- Upper arm of a palletizing robot; 150 a year, indoors.
- Three parallel pivots in one line, measured from the elbow: wrist 1,400 ahead, tail 430 behind.
- Elbow: 50 mm shaft; 70 mm spacer rings clamp on faces 152 apart. Wrist: 40 mm shaft, 50 mm rings, faces 132 apart.
- Tail: a rod eye, 54 thick and 88 across, swings on a 40 mm pin. End plates 94 across cover outer faces 120 apart; one has three M5 screws on a 76 circle.
- A 46 × 64 rubber-like stop meets it 244 behind the elbow and 9.5 above the pivot line. The face's normal points 66.5° below the direction of the wrist. Crash load about 140 kN.
- Wrist load 2 kN, for which the rod pulls 15 kN at full reach.
- It swings in a fork, 160 wide at the elbow and 152 beyond.
- A 22 mm sleeve of leads enters and leaves below, near elbow and wrist, and is clipped by hand between.
- Each kilogram costs the shoulder drive 12 N·m, and it has almost none spare.
- Our mills take 1.7 m.

Weight decides the material: sand-cast A356, under 40 per cent of iron's density. One long core makes a closed box with 15 mm walls. It is about 228 deep near the elbow, where bending is greatest, and tapers to 96 at the wrist. At the first window the wrist load gives about 2 kN × 1.27 m / 450 cm³ = 6 MPa, which leaves plenty for emergency stops.

The casting is 1,954 long, so no mill here takes it. Each pivot face is therefore a small land, 2 mm proud, that can be ground square to its bore. A jig guides the boring and so keeps the bores in line, and honing brings them to size, H7. Metal 25 thick surrounds the elbow and wrist shafts.

The tail is a fork with a 62 mm slot, 4 mm each side of the rod's eye. A solid striker on the underside, between elbow and tail, meets the stop. Without a rib, its backing is too weak: on each side it hangs on 22 mm of 15 mm wall, with the core's hollow behind. Half the crash load bends that wall to about 70 kN × 22 mm / 2 / 3.7 cm³ = 210 MPa, and sand-cast A356-T6 yields at about 165. So a rib 20 thick joins floor and roof in the middle plane, from 200 behind the elbow to the end wall at the slot. Even if it takes the whole crash load, the striker presses it to 140 kN / (20 × 64 mm) = 109 MPa. Where it meets the end wall it is 103 high, and shears at 140 kN / (20 × 103 mm) = 68 MPa, while the alloy yields in shear at about 95. It adds about 0.5 kg, or 6 N·m at the shoulder.

Four underside windows, 130 × 52, admit hands and leads. The first and last have rims rounded to 8 mm, where the sleeve slides. Ribs across the middle two hold its clips.

The model, in CadQuery:

```python
"""Forearm, in side view: the elbow is the origin, x runs back to the tail, y up, and z to the left as one faces the wrist."""

import math
import cadquery as cq

LOWER_ARM, FOREARM, TAIL = 1240, 1400, 430  # centre distances: shoulder to elbow, elbow to wrist, elbow to tail
ELBOW_RANGE = (25, 155)
OVERRUN = 1.5
DRAFT = 1.5  # degrees
SKIMMED = 0.4  # ground off a cast face that no mill reaches, wherever the casting has it; shims or end float take up its place
LEAD_IN = 0.8  # chamfer at the mouth of each seat
DRILL_POINT = 118
PITCH = {3: 0.5, 4: 0.7, 5: 0.8, 6: 1, 8: 1.25, 10: 1.5, 12: 1.75, 16: 2, 20: 2.5}  # ISO 261 coarse
WRIST_BEARING, ELBOW_BEARING = 40, 50  # bores
EYE_SEAL, WRIST_SEAL, ELBOW_SEAL = 40, 50, 70  # bores
DECK_BUFFER = (46, 64, 24)
TAIL_BUFFER_AT, TAIL_BUFFER_PAD = 1020, 82  # on the arm's back, for the forearm's tail
FORK_CIRCLE = 76
FORK_SLOT = 31
FORK_FACE = 60
FORK_CAP = (94, 6)
FOREARM_ROWS = ((-1395, -48, 48, 56, 16), (-1310, -48, 69, 57, 15), (-1214, -39, 91, 59, 15), (-1013, -22, 133, 63, 15), (-809, -10, 173, 66, 15),
                (-616, 1, 203, 69, 15), (-430, 7, 224, 70, 15), (-240, 9, 237, 71, 15), (-40, 12, 237, 71, 15), (130, 37, 215, 66, 15),
                (220, 41, 186, 61, 15), (310, 12, 143, 56, 14), (380, -26, 97, 53, 14), (425, -48, 54, 52, 14))
FOREARM_WALL, ELBOW_BOSS, ELBOW_HALF, WRIST_BOSS, WRIST_HALF, TAIL_BOSS, TAIL_SLOT_FROM = 15, 196, 76, 122, 66, 126, 318
FOREARM_WINDOWS, FOREARM_WINDOW = (-190, -560, -930, -1125), (130, 52)  # in the underside
WINDOW_ROUND = 8  # on the rims of the first and last windows, over which the leads slide
NOSE_SLOT, NOSE_SLOT_AT = (120, 44), -1372
BORE_WALL = 25  # round the shafts of elbow and wrist
LAND_PROUD, LAND_RIM = 2, 8  # no mill here takes so long a casting, so each boss has a raised land that is ground square to its bore
BRIDGES_AT, BRIDGE, BRIDGE_HIGH, BRIDGE_CLIP = FOREARM_WINDOWS[1:3], (26, 22), 43, 14.5  # ribs across two windows hold the leads' clips within a hand's reach
STRIKER_RIB = (200, 20)  # backs the tail's striker, from floor to roof and as far as the slot's end wall: from where, and thick


def outline(plane, *corners):
    """A closed wire on a workplane through corners (x, y); a third number rounds that corner."""
    points = [cq.Vector(*c[:2]) for c in corners]
    ends = []
    for k, (corner, here) in enumerate(zip(corners, points)):
        if len(corner) < 3:
            ends.append((here, None, here))
            continue
        back, on = (points[k - 1] - here).normalized(), (points[(k + 1) % len(points)] - here).normalized()
        half = back.getAngle(on) / 2
        run = corner[2] / math.tan(half)
        ends.append((here + back * run, here + (back + on).normalized() * (corner[2] / math.sin(half) - corner[2]), here + on * run))
    wire = plane.moveTo(ends[0][0].x, ends[0][0].y)
    for k, (start, crown, end) in enumerate(ends):
        if k:
            wire = wire.lineTo(start.x, start.y)
        if crown is not None:
            wire = wire.threePointArc((crown.x, crown.y), (end.x, end.y))
    return wire.close()


def barrel(diameter, height, edge):
    """A cast boss that stands on z = 0, with draft and a rounded upper edge."""
    radius = diameter / 2
    cone = cq.Solid.makeCone(radius, radius - height * math.tan(math.radians(DRAFT)), height)
    return cq.Workplane(obj=cone).faces(">Z").edges().fillet(edge)


def along(rows, x):
    """The row at x, on a curve that passes through the given rows and never overshoots them."""
    steps = [b[0] - a[0] for a, b in zip(rows, rows[1:])]
    rates = [[(v - u) / step for u, v in zip(a, b)] for a, b, step in zip(rows, rows[1:], steps)]
    slopes = [rates[0], *([2 * p * q / (p + q) if p * q > 0 else 0 for p, q in zip(a, b)] for a, b in zip(rates, rates[1:])), rates[-1]]
    k = min(max(sum(row[0] <= x for row in rows) - 1, 0), len(steps) - 1)
    t, step = (x - rows[k][0]) / steps[k], steps[k]
    return [(1 + 2 * t) * (1 - t) ** 2 * a + t * (1 - t) ** 2 * step * p + t * t * (3 - 2 * t) * b + t * t * (t - 1) * step * q
            for a, b, p, q in zip(rows[k], rows[k + 1], slopes[k], slopes[k + 1])]


def beam(rows, wall=0, span=None, sections=22):
    """A cast beam along x, with draft from the parting z = 0; with a wall, the room inside it."""
    start, end = span or (rows[0][0], rows[-1][0])
    wires = []
    for k in range(sections):
        x, low, high, half, corner = along(rows, start + (end - start) * k / (sections - 1))
        low, high, half, corner = low + wall, high - wall, half - wall, max(corner - wall / 2, 3)
        lean = half * math.tan(math.radians(DRAFT))
        section = outline(cq.Workplane("YZ", origin=(x, 0, 0)),
                          (low, 0), (low + lean, -half, corner), (high - lean, -half, corner),
                          (high, 0), (high - lean, half, corner), (low + lean, half, corner))
        wires.append(section.val())
    return cq.Workplane(obj=cq.Solid.makeLoft(wires))


def blended(body, boss, radius):
    """Two cast shapes as one, with a fillet where they meet."""
    old = cq.Compound.makeCompound(body.edges().vals() + boss.edges().vals())
    return (
        body.union(boss)
        .edges()
        .filter(lambda e: old.distance(cq.Vertex.makeVertex(*e.positionAt(0.5).toTuple())) > 0.01)
        .fillet(radius)
    )


def tapped(size, thread, depth):
    """The metal that drill and tap take out, from z = 0 upwards."""
    radius = round(size - PITCH[size] + 0.01, 1) / 2
    point = depth + radius / math.tan(math.radians(DRILL_POINT / 2))
    return (
        cq.Workplane("XZ")
        .polyline([(0, -0.5), (size / 2, -0.5), (size / 2, thread), (radius, thread), (radius, depth), (0, point)])
        .close()
        .revolve(360, (0, 0, 0), (0, 1, 0))
    )


# x, boss, half, land, bore
FOREARM_PIVOTS = ((0, ELBOW_BOSS, ELBOW_HALF, ELBOW_SEAL + LAND_RIM, ELBOW_BEARING),
                  (-FOREARM, WRIST_BOSS, WRIST_HALF, WRIST_SEAL + LAND_RIM, WRIST_BEARING),
                  (TAIL, TAIL_BOSS, FORK_FACE, FORK_CAP[0] + LAND_RIM, EYE_SEAL))
FOREARM_CLIPS = [(x, along(FOREARM_ROWS, x)[1] + BRIDGE_HIGH, BRIDGE_CLIP) for x in BRIDGES_AT]


def forearm_skin():
    forearm = beam(FOREARM_ROWS, sections=36)
    for x, boss, half, land, _ in FOREARM_PIVOTS:
        body = barrel(boss, half - LAND_PROUD, 2).mirror("XY", union=True)
        forearm = blended(forearm, body.translate((x, 0, 0)), 2)
        raised = barrel(land, 2 * LAND_PROUD + SKIMMED, 1).translate((x, 0, half - 2 * LAND_PROUD))
        forearm = forearm.union(raised).union(raised.mirror("XY"))
    long = DECK_BUFFER[1]
    striker = (  # meets the buffer on the lower arm's back
        outline(cq.Workplane("XY"), (-long / 2, 0, 4), (-long / 2 - 5, -33), (long / 2 + 5, -21), (long / 2, 0, 4))
        .extrude(DECK_BUFFER[0] / 2, taper=DRAFT)
        .mirror("XY", union=True)
        .translate((TAIL_BUFFER_AT - LOWER_ARM, -TAIL_BUFFER_PAD - DECK_BUFFER[2], 0))
        .rotate((0, 0, 0), (0, 0, 1), ELBOW_RANGE[1] + OVERRUN)
    )
    return forearm.union(striker)


def forearm_room():
    room = beam(FOREARM_ROWS, FOREARM_WALL, (WRIST_BOSS / 2 - FOREARM + 8, TAIL_SLOT_FROM - 26), 30)
    room = room.union(barrel(ELBOW_BOSS - 2 * FOREARM_WALL, ELBOW_HALF - 32, 10).mirror("XY", union=True))
    room = room.cut(cq.Workplane("XY").cylinder(2 * ELBOW_HALF, ELBOW_BEARING / 2 + BORE_WALL))

    long, wide = FOREARM_WINDOW
    for x in FOREARM_WINDOWS:
        top = along(FOREARM_ROWS, x)[1] + 2 * FOREARM_WALL + 8
        room = room.union(cq.Workplane("XZ", origin=(x, top, 0)).slot2D(long, wide).extrude(top + 80))

    rim = WINDOW_ROUND
    lip = (
        cq.Workplane("XZ")
        .slot2D(long + 6 * rim, wide + 6 * rim)
        .slot2D(long + 1, wide + 1)
        .extrude(rim + 1, both=True)
        .faces("|Y")
        .edges()
        .fillet(rim)
    )
    rounding = cq.Workplane("XZ").slot2D(long + 2 * (rim + 1), wide + 2 * (rim + 1)).extrude(rim + 5, both=True).cut(lip)
    for x in (FOREARM_WINDOWS[0], FOREARM_WINDOWS[-1]):
        front, middle, rear = (along(FOREARM_ROWS, x + run)[1] for run in (-long / 2, 0, long / 2))
        room = room.union(
            rounding.rotate((0, 0, 0), (0, 0, 1), math.degrees(math.atan2(rear - front, long)))
            .translate((x, middle + FOREARM_WALL / 2, 0))
        )

    room = room.union(cq.Workplane("XZ", origin=(NOSE_SLOT_AT, 110, 0)).slot2D(*NOSE_SLOT).extrude(100))
    room = room.cut(cq.Workplane("XY", origin=(-FOREARM, 0, 0)).cylinder(2 * WRIST_HALF, WRIST_BEARING / 2 + BORE_WALL))
    for x, y, _ in FOREARM_CLIPS:
        bridge = cq.Workplane("XY").box(*BRIDGE, 2 * ELBOW_HALF).edges("|Z").fillet(4)
        room = room.cut(bridge.translate((x, y + BRIDGE[1] / 2, 0)))
    start, thick = STRIKER_RIB
    rib = cq.Workplane("XY").box(TAIL_SLOT_FROM - start, 200, thick).edges("|Y").fillet(4)
    return room.cut(rib.translate(((start + TAIL_SLOT_FROM) / 2, 100, 0)))


slot = cq.Workplane("XY").box(300, 300, 2 * FORK_SLOT).edges("|Y").fillet(10).translate((TAIL_SLOT_FROM + 150, 50, 0))
piece = forearm_skin().cut(forearm_room()).cut(slot)

# each pivot is bored through, and its lands are ground
for x, _, half, land, bore in FOREARM_PIVOTS:
    face, radius = land / 2 + 1, bore / 2
    seat = (
        cq.Workplane("XZ")
        .polyline([(0, 0), (radius, 0), (radius, half - LEAD_IN), (radius + LEAD_IN, half), (face, half), (face, half + 4), (0, half + 4)])
        .close()
        .revolve(360, (0, 0, 0), (0, 1, 0))
        .mirror("XY", union=True)
    )
    piece = piece.cut(seat.translate((x, 0, 0)))

# the leads' clips
for clip in FOREARM_CLIPS:
    piece = piece.cut(tapped(6, 14, 14 + 3 * PITCH[6]).rotate((0, 0, 0), (1, 0, 0), -90).translate(clip))

# the shallowest tapped holes for the cap's screws, which go in by 12
screw = tapped(5, 12 + 1.5 * PITCH[5], 12 + 3 * PITCH[5] + 0.05).val()
piece = piece.cut(
    cq.Workplane("XY", origin=(TAIL, 0, -FORK_FACE))
    .polarArray(FORK_CIRCLE / 2, 0, 360, 3)
    .eachpoint(lambda place: screw.moved(place), True)
)

result = piece
```
